A servo motor needs a lid under its motor and circuit board, 3,000 a year. Depths count down from the joint with the case; x = 0 is the case's middle.

- Case: 40 x 20 mm outside, with an eight-sided lip 38.12 x 18.12 mm, corners cut about 5.1, entering 1.3 mm. A seal ring on the lip needs a smooth wall round it.
- Motor at x −9.05: 16 mm across to depth 2.8, its end boss and tags to depth 3.9.
- Four M2 screws at x ±17.9, y ±7.9 clamp the stack from below; heads 3.5 mm across, 1.3 high.
- Rubber grommet at the +x end: neck 5.6 mm wide to depth 3.4; inside the wall, a flat collar 7.6 wide and 1.2 thick to depth 4.35.
- A foam pad, 8 x 12 mm at x 8.5, stands on the lid and presses the board.
- Total depth, screw heads included, up to 7 mm.
- Dust, damp cloth.

This is a tray milled from 6061-T6 flat bar in two set-ups.

The motor's end decides the depth. At 5.4 mm high with a 1 mm floor, the hollow is 4.4 mm deep and clears the tags by 0.5 mm. The rebate for the lip is 1.5 mm deep against 1.3, so the outer rims meet first and the joint closes. A 0.3 mm chamfer leads the seal in.

The screw holes stand outside the hollow, with 4.3 mm of solid metal under each head, so clamping doesn't bend the floor. The corner recesses are 1.1 mm deep. The heads stand 0.2 mm proud, and the servo rests on them.

At the lead's end a 5.6 mm notch opens to the joint, so the grommet drops in with the lead already through it. The hollow is squared off behind the notch, because the collar needs a flat wall to pull against.

CAD program (CadQuery, mm):

```python
"""Bottom cover. z = 0 is its underside and z points up, so the joint with the case is at z = 5.4.
LEAD_Z alone counts from the surface the servo stands on, BASE_Z lower."""

import cadquery as cq

CASE_L, CASE_W, CASE_R = 40, 20, 1.5
BASE_Z = 0.2  # the servo stands on its screw heads
COVER_H = 5.4
BASE_CHAMFER = 0.3
SCREW_L, SCREW_W = 35.8, 15.8
RECESS_R, RECESS_H = 1.9, 1.1
SCREW_CLEAR = 2.4
WALL, ROOM_CORNER, ROOM_R, LEAD_IN = 0.9, 5.1, 4, 0.3  # eight-sided room inside the screws
COVER_FLOOR, REBATE_H, TRAY_INSET, TRAY_CORNER, TRAY_R = 1, 1.5, 0.7, 5, 2
CORNER_R = 1.6
LEAD_Z = 3.5
NECK_W, NECK_UNDER = 5.6, 1.3  # the part in the cover's notch
ANCHOR_W = 7.6
CASE_SCREWS = [(sx * SCREW_L / 2, sy * SCREW_W / 2) for sx, sy in ((1, 1), (-1, 1), (-1, -1), (1, -1))]


def level(z):
    return cq.Workplane("XY", origin=(0, 0, z))


def octagon(half_l, half_w, corner):
    quarter = [(half_l, half_w - corner), (half_l - corner, half_w)]
    half = quarter + [(-x, y) for x, y in quarter[::-1]]
    return half + [(-x, -y) for x, y in half]


def room(z, height, inset=0.0, corner=ROOM_CORNER, radius=ROOM_R):
    """The room inside the case walls and the four screws, drawn in by inset."""
    return (
        level(z)
        .polyline(octagon(CASE_L / 2 - WALL - inset, CASE_W / 2 - WALL - inset, corner))
        .close()
        .extrude(height)
        .edges("|Z")
        .fillet(radius)
    )


def tray():
    """The hollow of the cover, squared off at the lead's end for the grommet's collar."""
    collar = (
        level(COVER_FLOOR)
        .center(CASE_L / 2 - WALL - TRAY_INSET - ANCHOR_W / 2, 0)
        .rect(ANCHOR_W, ANCHOR_W + 2 * CORNER_R)
        .extrude(COVER_H)
        .edges("|Z")
        .fillet(CORNER_R)
    )
    return room(COVER_FLOOR, COVER_H, TRAY_INSET, TRAY_CORNER, TRAY_R).union(collar)


def recesses():
    """The four corner recesses for the screw heads."""
    return (
        level(0)
        .rarray(SCREW_L + 2 * RECESS_R, SCREW_W + 2 * RECESS_R, 2, 2)
        .rect(4 * RECESS_R, 4 * RECESS_R)
        .extrude(RECESS_H)
        .edges("|Z")
        .fillet(RECESS_R)
    )


cover = (
    level(0)
    .rect(CASE_L, CASE_W)
    .extrude(COVER_H)
    .edges("|Z")
    .fillet(CASE_R)
    .faces("<Z")
    .edges()
    .chamfer(BASE_CHAMFER)
    .cut(recesses())
)

# Rebate for the lip, tray, and the notch for the grommet
inside = (CASE_L / 2 - WALL / 2, CASE_W / 2 - WALL / 2)
cover = (
    cover.cut(room(COVER_H - REBATE_H, REBATE_H))
    .faces(">Z")
    .edges(
        cq.selectors.BoxSelector(
            (-inside[0], -inside[1], COVER_H - 0.1),
            (inside[0], inside[1], COVER_H + 0.1),
            boundingbox=True,
        )
    )
    .chamfer(LEAD_IN)
    .cut(tray())
)
notch = level(LEAD_Z - NECK_UNDER - BASE_Z).center(CASE_L / 2, 0).rect(NECK_W, NECK_W).extrude(COVER_H)
screw_holes = level(0).pushPoints(CASE_SCREWS).circle(SCREW_CLEAR / 2).extrude(COVER_H)

result = cover.cut(notch).cut(screw_holes)
```
